- Two upright posts carry a side guide on a bag conveyor.
- Datum: the top of the holder each post stands in. Its socket is 16 mm in diameter and 45 deep, with an M6 set screw.
- A clamp with a 16 mm bore, 32 mm long, slides on the post and is locked by another set screw. Its centre is 72 mm above the datum at one post and 63 at the other.
- Fitters must be able to raise the guide by 20 mm.
- Someone leaning on the guide's top edge, 152 mm above the datum, puts 250 N on each post.
- Fertilizer dust; the clamp has to move after years.
- 120 a year.

A clamp that must still slide after years in fertilizer dust rules out paint, which the set screws would scrape through. So the post is bare 304 stainless, in bright drawn rod of 15.875 mm that slips into the 16 mm bores as bought.

Length is 160 mm: 45 in the socket and 115 above it. With the clamp at 72 mm, its upper end is at 88, so 27 mm are left for raising the guide; the other post has 36.

Leaning on the guide bends the post most when the guide is raised by 20 mm and its top edge is 172 mm above the holder: 250 × 0.172 = 43 N m at the holder's top. That is 109 MPa, just over half of what 304 stands before it yields.

The rod is cut off, and both ends get a 1.5 mm chamfer. It leads the post into the socket and the clamp onto the post, and leaves no sharp edge at hand height.

The part in build123d (millimetres):

```python
"""Far post. Its lower end lies on z = 0, the socket's floor, 45 mm below the top of the holder."""

from build123d import *

Z = Vector(0, 0, 1)
POST_D = 15.875
POST_L = (350, 160)
POST_END = 1.5


def at(point, way=Z, x=None):
    """A place whose z axis points along way."""
    return Plane(origin=point, z_dir=way, x_dir=x).location


def barrel(d, points, way, length, mode=Mode.ADD):
    with Locations(*[at(p, way) for p in points]):
        Cylinder(d / 2, length, align=(Align.CENTER, Align.CENTER, Align.MIN), mode=mode)


def disc(d, z0, z1, mode=Mode.ADD):
    barrel(d, [(0, 0, min(z0, z1))], Z, abs(z1 - z0), mode)


length = POST_L[1]

with BuildPart() as rod:
    disc(POST_D, 0, length)
    chamfer(rod.edges().filter_by(GeomType.CIRCLE), POST_END)

result = rod.part
```
